Two loose-hinged blades make up each rotor of a small quadcopter. This blade is for the rotors that turn clockwise, seen from above.

What it must do:
- A pair lifts 0.56 N at 7,000 rpm for no more than 6 mN m. Top speed is 8,600 rpm.
- It swings out by spinning and folds back by hand.
- It hits fingers and furniture now and then, and must not shatter or cut.

What it fits:
- Its pivot lies 4.8 mm from the rotor's axis, on the flat top of a 17.6 mm motor bell. The other blade's pivot is opposite.
- The pivot screw has a shoulder 2.6 mm across and 3.65 mm long, under a head 4.2 mm across and 1.3 mm high. The head should not stand proud.
- The next rotor's axis is 149 mm away.

Four per aircraft, 400,000 a year.

PA6 bends in a knock where a brittle plastic would break, and injection moulding repeats the twisted shape closely enough to pair blades.

The tip runs at 66.5 mm radius, which leaves 16 mm between neighbouring discs. The chord is widest, about 15.6 mm, at 25 to 35 mm radius. The pitch falls from some 22° there to 11° near the tip, where the air is met faster. Thickness goes from 1.9 mm at the root to 0.7 mm at the tip, and no edge is thinner than 0.6 mm, to spare fingers.

The root boss is 6 mm across and 5 mm high. Its seat lies 3.5 mm up, so the 3.65 mm shoulder leaves 0.15 mm of play and the blade swings freely. The sunk seat hides the screw's head.

At 8,600 rpm, about 0.67 g at 33 mm radius pulls with 18 N. Over roughly 7 mm² beside the boss that is 2.6 MPa, low for nylon.

The part in CadQuery (millimetres):

```python
"""Blade B. Turns clockwise, seen from above. The origin is the pivot, on the bell's top; the rotor's axis lies at x = -4.8."""

import math
import cadquery as cq

RIB_DRAFT = 0.6
BLADE_PIVOT, ROOT_D, ROOT_H, ROOT_SINK, ROOT_PARTING = 4.8, 6, 5, 1.5, 3
SHOULDER_D = 2.6
BLADE_HEAD_D = 4.2
BLADE = [  # radius from the motor's axis; leading edge across and up; trailing edge across and up; thickness
    (6.6, 1.8, 3.2, -1.9, 2.8, 1.9), (11, 3.6, 4.7, -3.8, 1.4, 1.5), (17, 5.6, 5.9, -7, 0.6, 1.2), (25, 5.9, 6.3, -8.6, 0.2, 1.1),
    (35, 5.4, 6, -9, 0.3, 1.0), (46, 4.8, 5.3, -7.9, 1.3, 0.9), (57, 3.7, 4.9, -5.6, 3, 0.8), (66.5, 1.6, 4.9, -1.6, 4.5, 0.7)]
BLADE_EDGE, CAMBER = 0.6, 0.035


def lean(height, draft):
    return abs(height) * math.tan(math.radians(draft))


def blade_section(row):
    """A cambered section of the blade."""
    radius, lead_y, lead_z, trail_y, trail_z, thick = row
    x, middle_y = radius - BLADE_PIVOT, (lead_y + trail_y) / 2
    middle_z, edge = (lead_z + trail_z) / 2 + CAMBER * (lead_y - trail_y), max(BLADE_EDGE, thick - 0.6) / 2

    def arc(way):
        return [
            cq.Vector(x, lead_y, lead_z + way * edge),
            cq.Vector(x, middle_y, middle_z + way * thick / 2),
            cq.Vector(x, trail_y, trail_z + way * edge),
        ]

    upper, lower = arc(1), arc(-1)[::-1]
    return cq.Wire.assembleEdges([
        cq.Edge.makeSpline(upper),
        cq.Edge.makeLine(upper[-1], lower[0]),
        cq.Edge.makeSpline(lower),
        cq.Edge.makeLine(lower[-1], upper[0]),
    ])


def blade_shape():
    blade = cq.Workplane(obj=cq.Solid.makeLoft([blade_section(row) for row in BLADE]))

    # round root, drafted both ways from its parting line
    root_r = ROOT_D / 2
    root = (
        cq.Workplane("YZ")
        .polyline([
            (0, 0),
            (root_r - lean(ROOT_PARTING, RIB_DRAFT), 0),
            (root_r, ROOT_PARTING),
            (root_r - lean(ROOT_H - ROOT_PARTING, RIB_DRAFT), ROOT_H),
            (0, ROOT_H),
        ])
        .close()
        .revolve(360, (0, 0), (0, 1))
    )

    # pivot hole, with a drafted recess for the screw's head
    hole_r = (SHOULDER_D + 0.2) / 2
    head_r = (BLADE_HEAD_D + 0.2) / 2
    bore = (
        cq.Workplane("YZ")
        .polyline([
            (0, -1),
            (hole_r, -1),
            (hole_r, ROOT_H - ROOT_SINK),
            (head_r, ROOT_H - ROOT_SINK),
            (head_r + lean(ROOT_SINK + 1, RIB_DRAFT), ROOT_H + 1),
            (0, ROOT_H + 1),
        ])
        .close()
        .revolve(360, (0, 0), (0, 1))
    )
    return blade.union(root).cut(bore)


result = blade_shape().mirror("XZ")
```
